A small toy motor drives a greased acetal face gear with 36 teeth of module 0.5 and a 20° pressure angle, and needs a pinion that gives a step of 3.6 to 1. The motor's 2 mm knurled shaft stands 9.5 mm out of its face, which lies 16 mm from the gear's axis; the gear's teeth occupy radii from 8.8 to 10 mm, with their tips 2.2 mm and their roots 3.3 mm from the motor's axis. It turns at up to 12,300 rpm, bears 2.4 N mm when a leg is forced, and is needed 40,000 times a year.

A step of 3.6 from 36 teeth gives ten teeth. So few would be undercut deeply, so the profile is shifted outwards by 0.35 of the module. The tips then reach a radius of 3.18 mm and clear the gear's roots by 0.12 mm.

The load is small: 2.4 N mm at a 2.5 mm radius is about 1 N. Nylon bears it, runs well against acetal and stretches over the knurl without cracking easily. The bore is 1.95 mm for a press fit on the 2 mm shaft, with a lead-in at one end, and leaves 1.07 mm of wall under the tooth roots.

At 5 mm long and flush with the shaft's end, the pinion covers radii from 6.5 to 11.5 mm. The gear's whole tooth band stays engaged if the pinion is pressed on a little short or far.

The model, in build123d:

```python
"""Motor pinion."""

import math
from build123d import *

EDGE_BREAK = 0.3
FACE_MODULE, MODULE, PRESSURE_ANGLE, SHIFT, THINNING, ROOT_ROUND = 0.5, 0.6, 20, 0.35, 0.03, 0.2
MOTOR_TEETH = 10
SHAFT_D = 2
MOTOR_PINION_L = 5


def toward(start, angle, length):
    return start[0] - length * math.sin(math.radians(angle)), start[1] + length * math.cos(math.radians(angle))


def turned(profile):
    """A solid of revolution from (radius, z) corners."""
    with BuildPart() as part:
        with BuildSketch(Plane.XZ):
            Polygon(*profile, align=None)
        revolve(axis=Axis.Z)
    return part.part


def bore(at, d, z0, z1):
    """A hole from z0 up to z1, with a lead-in at z0."""
    return Pos(*at) * turned([(0, z0), (d / 2 + EDGE_BREAK, z0), (d / 2, z0 + EDGE_BREAK), (d / 2, z1), (0, z1)])


def gear_outline(teeth, shift, module):
    """Involute teeth, the first on +y."""
    pitch, alpha = module * teeth / 2, math.radians(PRESSURE_ANGLE)
    base, tip, root = pitch * math.cos(alpha), pitch + module * (1 + shift), pitch - module * (1.25 - shift)
    thickness = module * (math.pi / 2 + 2 * shift * math.tan(alpha)) - THINNING

    def half_angle(r):
        roll = math.acos(min(base / r, 1))
        return math.degrees(thickness / (2 * pitch) + math.tan(alpha) - alpha - math.tan(roll) + roll)

    foot, step, edges = root + ROOT_ROUND, 360 / teeth, []
    start = max(base, foot)
    for k in range(teeth):
        spot = lambda r, way, turn=k * step: Vector(*toward((0, 0), turn + way * half_angle(r), r))
        for way in (-1, 1):
            edges.append(Edge.make_three_point_arc(spot(start, way), spot((2 * start + tip) / 3, way), spot(tip, way)))
            if start > foot:
                edges.append(Edge.make_line(spot(foot, way), spot(start, way)))
        edges.append(Edge.make_line(spot(tip, -1), spot(tip, 1)))
        edges.append(Edge.make_three_point_arc(spot(foot, 1), spot(root, 0, (k + 0.5) * step), spot(foot, -1, (k + 1) * step)))
    return Face(Wire(edges))


def teeth(count, shift, z0, z1, module=MODULE):
    return Solid.extrude(Pos(0, 0, z0) * gear_outline(count, shift, module), (0, 0, z1 - z0))


with BuildPart() as pinion:
    add(teeth(MOTOR_TEETH, SHIFT, 0, MOTOR_PINION_L, FACE_MODULE))
    add(bore((0, 0), SHAFT_D - 0.05, 0, MOTOR_PINION_L), mode=Mode.SUBTRACT)

result = pinion.part
```
